A sun canopy over a mower dock swings on this bracket. Measure x from the docked mower's axle, rearward positive, and z from the floor, in mm.
- Sits on a flat top at z=243 that runs rearward to x=−334.5, held by four 4.2 mm screws at x=−383 and −346, y=±26.
- The canopy's arm, 82 wide, turns on a 6 mm rod at (−402,267).
- A second 6 mm rod in the arm, 25 from that axis, lies 3° above horizontal when shut. It must end the opening at 70°.
- Two struts push with 75 N each on a fixed 6 mm rod at (−366,255), at y=±62. They reach in to y=±53.5.
- Shut, the arm's front rod at (−284,262) comes to rest on the bracket with about 20 N.
- The mower's hood passes below, at z=200 under x=−327.
- Sun and rain, 40,000 a year.

The canopy's loads all come through cross pins, so the bracket is a channel: a 3 mm floor on the tower and two cheeks of about 3.2 mm. At 75 N a strut rod presses on its hole with 75/(6 x 3.2) = 4 MPa, which PA6-GF30 carries for years. The moulding opens upward, and side slides core the holes.

Slides also form a curved slot, 6.4 mm wide, in each cheek. Its upper end meets the arm's second rod at 70°. At the lower end the slot leaves 3° spare, so the shut canopy never rests there. It rests further out, on a beak that runs forward to the front rod, 118 mm from the hinge, where the force is smallest.

Between the tower's top and the beak the channel dips into a trough. With no drain, rain stands in it up to the floor's level, 31 mm deep and about 40 ml, and can freeze there. So a 5 mm upright hole, which the mould's two halves core, runs through its bottom at x=−322, y=0. There it opens the trough's lowest line, at x=−324, and leaves the steep rear wall whole.

The strut rod's holes are 5.9 mm, a press fit. The hinge holes are 6.1 mm, so that the rod can turn.

CAD program (CadQuery, mm):

```python
"""Hinge bracket."""

import math
import cadquery as cq

FINE_DRAFT = math.tan(math.radians(0.6))  # the cheeks, inside and out
SIDES = (-1, 1)
TOWER_TOP = 243
BRACKET_SCREWS = [(x, s * 26) for x in (-383, -346) for s in SIDES]
BRACKET_HALF = 45
ROD_D = 6
CANOPY_AXIS, CANOPY_OPEN, LOW_ANCHOR, HIGH_ANCHOR = (-402, 267), 70, (-366, 255), (-284, 262)
CANOPY_STOP = (25, 3)  # radius and angle of the rod that ends the opening
TROUGH_DRAIN_X, TROUGH_DRAIN_D = -322, 5  # it lets the rain out of the trough before the beak


def side_plane():
    """The XZ plane at y = 60; extruding by 120 runs across the whole bracket."""
    return cq.Workplane("XZ", origin=(0, 60, 0))


def across(corners):
    """A side profile with corners (x, z) or (x, z, radius), drawn across the bracket."""
    body = side_plane().polyline([c[:2] for c in corners]).close().extrude(120)
    for x, z, *radius in corners:
        if radius:
            body = body.edges(cq.selectors.NearestToPointSelector((x, 0, z))).fillet(radius[0])
    return body


def polar(r, degrees):
    return r * math.cos(math.radians(degrees)), r * math.sin(math.radians(degrees))


def canopy_stop(opened=0, offset=0):
    """x and z of the rod in the arm that ends the canopy's opening, moved outward by offset."""
    u, v = polar(CANOPY_STOP[0] + offset, CANOPY_STOP[1] + opened)
    return CANOPY_AXIS[0] + u, CANOPY_AXIS[1] + v


def stop_slot():
    """The curved slot in the bracket's cheeks."""
    start, middle, end = -3, CANOPY_OPEN / 2, CANOPY_OPEN - 0.5
    half = (ROD_D + 0.4) / 2
    return (
        side_plane()
        .moveTo(*canopy_stop(start, half))
        .threePointArc(canopy_stop(middle, half), canopy_stop(end, half))
        .tangentArcPoint(canopy_stop(end, -half), relative=False)
        .threePointArc(canopy_stop(middle, -half), canopy_stop(start, -half))
        .tangentArcPoint(canopy_stop(start, half), relative=False)
        .close()
        .extrude(120)
    )


def cheek_profile():
    (x, z), (hx, hz), fan = CANOPY_AXIS, HIGH_ANCHOR, CANOPY_STOP[0] + 10
    return [
        (x + 10, TOWER_TOP),
        (-332, TOWER_TOP),
        (-327, 204, 3),
        (hx - 12, 247),
        (hx + 5, hz - 7),
        (hx + 4.9, hz - 3),
        (-345, hz - 3),
        (x + fan + 1, z, 4),
        (x + fan, z + fan, fan - 4),
        (x - 4.5, z + fan, 6),
        (x - 6.5, z - 6.5, 6.4),
        (x + 9, z - 6.5, 3),
    ]


def bracket_plan(inset=0.0):
    """The width between the drafted cheek faces, narrowing downward."""
    top = BRACKET_HALF + 0.25 - inset
    bottom = top - (305 - 200) * FINE_DRAFT
    return (
        cq.Workplane("YZ", origin=(-430, 0, 0))
        .polyline([(-bottom, 200), (bottom, 200), (top, 305), (-top, 305)])
        .close()
        .extrude(170)
    )


def bracket_room():
    """The channel between the cheeks."""
    return across([
        (-420, TOWER_TOP + 3),
        (-329, TOWER_TOP + 3),
        (-325, 212, 1.5),
        (-298.5, 248.8),
        (-295, 248.8),
        (-294.9, 240),
        (-270, 240),
        (-270, 305),
        (-420, 305),
    ]).intersect(bracket_plan(3.2))


canopy_bore = side_plane().center(*CANOPY_AXIS).circle(6.1 / 2).extrude(120)
anchor_bore = side_plane().center(*LOW_ANCHOR).circle(5.9 / 2).extrude(120)
screw_bores = (
    cq.Workplane("XY", origin=(0, 0, TOWER_TOP - 1))
    .pushPoints(BRACKET_SCREWS)
    .circle(4.6 / 2)
    .extrude(5)
)
drain = cq.Workplane("XY", origin=(TROUGH_DRAIN_X, 0, 200)).circle(TROUGH_DRAIN_D / 2).extrude(25)

result = (
    across(cheek_profile())
    .intersect(bracket_plan())
    .cut(bracket_room())
    .cut(stop_slot())
    .cut(canopy_bore)
    .cut(anchor_bore)
    .cut(screw_bores)
    .cut(drain)
)
```
